A welding tractor rolls on warm steel plate, and its drive wheels must grip the plate without passing current to it.

- Rolling diameter 160, which fixes the travel speed.
- Two steel discs of 143 clamp the tyre, 20 apart. The inner one is 8 thick, the outer one 2.
- Four spacers, 12 in diameter and 20 long, stand between the discs on a radius of 59, at 90 degree steps.
- A hub of 32 passes through the middle.
- One wheel may carry 360 N and drive with 20 N m.
- The discs may be at up to 56 V to the plate.
- 400 a year.

Rubber gives both the grip and the insulation, so the tyre is one solid ring, pressed in a two-part mould. At 400 a year such a mould is simple enough to pay.

The web between the discs is 20 thick, the same as the spacers. The screws therefore clamp steel on steel and the rubber is not crushed. The four 12 mm holes let the spacers carry the drive: 20 N m on a radius of 59 is 85 N each.

The rim is 26 wide, 3 more than the web on each side. The discs sit in these recesses, which are 0.2 larger in radius and open slightly outward, so the tyre leaves the mould easily. The outer disc ends 1 below the rim. Outside the discs, 8.3 mm of rubber keeps steel from plate. The tread's edges are rounded by 2.

CAD program (build123d, mm):

```python
"""Rear tyre."""

import functools
import math
from collections import namedtuple
from build123d import *

REAR_D = 160
TYRE_W = 26
TYRE_RECESS = 3
WORM_PLAY = 0.2
PITCH = {2.5: 0.45, 3: 0.5, 4: 0.7, 5: 0.8, 6: 1, 8: 1.25, 10: 1.5, 12: 1.75, 16: 2, 20: 1.5}
KEY = {3: (1.8, 1.4), 4: (2.5, 1.8), 6: (3.5, 2.8)}  # DIN 6885 A: depth in the shaft, depth in the hub
X, Y, Z = (1, 0, 0), (0, 1, 0), (0, 0, 1)


def at(point, axis=Z, turn=0, x=None):
    """A place whose z is axis."""
    return Location(Plane(point, x or (Y if axis[0] else X), axis)) * Rot(0, 0, turn)


def polar(r, angles):
    return [(r * math.cos(math.radians(a)), r * math.sin(math.radians(a))) for a in angles]


def outline(points, plane=Plane.XY):
    """A closed outline through (a, b), or (a, b, radius) at a rounded corner."""
    with BuildSketch(plane) as sketch:
        with BuildLine():
            Polyline(*[p[:2] for p in points], close=True)
        make_face()
        for a, b, r in (p for p in points if len(p) > 2):
            fillet(sketch.vertices().sort_by_distance((a, b, 0))[0], r)
    return sketch.sketch


def disc(d, centre=(0, 0), plane=Plane.XY):
    with BuildSketch(plane) as sketch:
        with Locations(centre):
            Circle(d / 2)
    return sketch.sketch


def plane_z(z):
    return Plane.XY.offset(z)


def half_section(points):
    return outline(points, Plane.XZ)


Bore = namedtuple("Bore", "kind at axis d depth through")
LEAD_INS = {"ream": 0.4, "bore": 0.4, "funnel": 1.5}


def holes(kind, points, axis, d, depth, through=False):
    """kind: drill, flat (flat floor), funnel (countersunk), tap, fine (a fine thread, right through), ream or bore (both H7, with a lead-in)."""
    return [Bore(kind, tuple(p), axis, d, depth, through) for p in points]


def core_size(d):
    return round(round((d - PITCH[d]) / 0.1 + 0.01) * 0.1, 1)


def hole_body(h):
    r, mouth = h.d / 2, LEAD_INS.get(h.kind)
    wall = [(r + mouth, 0), (r, -mouth), (r, -h.depth)] if mouth else [(r, 0), (r, -h.depth)]
    if not h.through and h.kind == "tap":
        wall += [(core_size(h.d) / 2, -h.depth), (core_size(h.d) / 2, -h.depth - 2 * PITCH[h.d])]
    if not h.through and h.kind == "ream":
        wall += [(r - 0.1, -h.depth), (r - 0.1, -h.depth - 1)]
    point = 0 if h.through or h.kind in ("flat", "bore") else 0.36 * wall[-1][0]
    with BuildPart() as body:
        revolve(half_section([(0, 0), *wall, (0, wall[-1][1] - point)]), Axis.Z)
    return at(h.at, h.axis) * body.part


def cut_holes(rows):
    for h in rows:
        add(hole_body(h), mode=Mode.SUBTRACT)


def cut_keyways(rows):
    for k in rows:
        deep = KEY[k.w][0]
        with BuildSketch(Plane((k.side * (k.d / 2 - deep), 0, k.z), Z, (k.side, 0, 0)), mode=Mode.PRIVATE) as slot:
            SlotOverall(k.length, k.w)
        extrude(slot.sketch, deep + k.shoulder + 0.1, mode=Mode.SUBTRACT)


def pitch_d(s):
    return s.m * s.z / math.cos(math.radians(s.helix))


def worm_d(s):
    """Tip, pitch and root diameter of a stage's worm."""
    d = 2 * s.centres - pitch_d(s)
    return round(d + 2 * s.m - 0.1, 1), d, d - 2.5 * s.m


def lead(s):
    return s.starts * math.pi * s.m / math.cos(math.radians(s.helix))


def groove_floor(s):
    return lead(s) / s.starts / 2 + WORM_PLAY - 2.5 * s.m * math.tan(math.radians(20))


@functools.cache
def worm_thread(s, hand=1):
    """A stage's worm about z = 0, where a groove lies on +x."""
    tip, _, root = worm_d(s)
    floor, over = groove_floor(s) / 2, tip / 2 + 0.2
    mouth = floor + (over - root / 2) * math.tan(math.radians(20))
    section = half_section([(root / 2, -floor), (over, -mouth), (over, mouth), (root / 2, floor)]).face()
    groove = Solid.sweep(section, Wire(Helix(lead(s), lead(s), tip / 2, lefthand=hand < 0, mode=Mode.PRIVATE).edges()), is_frenet=True)
    body = Rot(0, 0, 37) * Solid.make_cylinder(tip / 2, s.length, plane_z(-s.length / 2))
    step = lead(s) / s.starts
    count = math.ceil((s.length / 2 + mouth) / step)
    for k in range(1 - count - s.starts, count):
        body = body.cut(Pos(0, 0, k * step) * groove)
    return body.solid()


def cut_worms(rows):
    for w in rows:
        extrude(disc(worm_d(w.stage)[0] + 1, plane=plane_z(w.z - w.stage.length / 2)), w.stage.length, mode=Mode.SUBTRACT)
        add(Pos(0, 0, w.z) * worm_thread(w.stage, w.hand))


def turned(profile, bores=(), keyways=(), worms=()):
    with BuildPart() as piece:
        revolve(half_section(profile), Axis.Z)
        cut_worms(worms)
        cut_keyways(keyways)
        cut_holes(bores)
    return piece.part


def flat_points(points, z):
    return [(a, b, z) for a, b in points]


TYRE_WEB = TYRE_W - 2 * TYRE_RECESS
REAR_DISC = 143
REAR_HUB = 32
REAR_SCREWS = polar(59, range(0, 360, 90))
REAR_SLEEVE_D = 12
d = REAR_D
disc_d = REAR_DISC
hub = REAR_HUB
screws = REAR_SCREWS
sleeve_d = REAR_SLEEVE_D

half, web, seat = TYRE_W / 2, TYRE_WEB / 2, disc_d / 2 + 0.2
side = [(hub / 2, web), (seat, web), (seat + 0.1, half), (d / 2, half, 2)]

result = turned(side + [(p[0], -p[1], *p[2:]) for p in side[::-1]], holes("drill", flat_points(screws, web), Z, sleeve_d, TYRE_WEB, True))
```
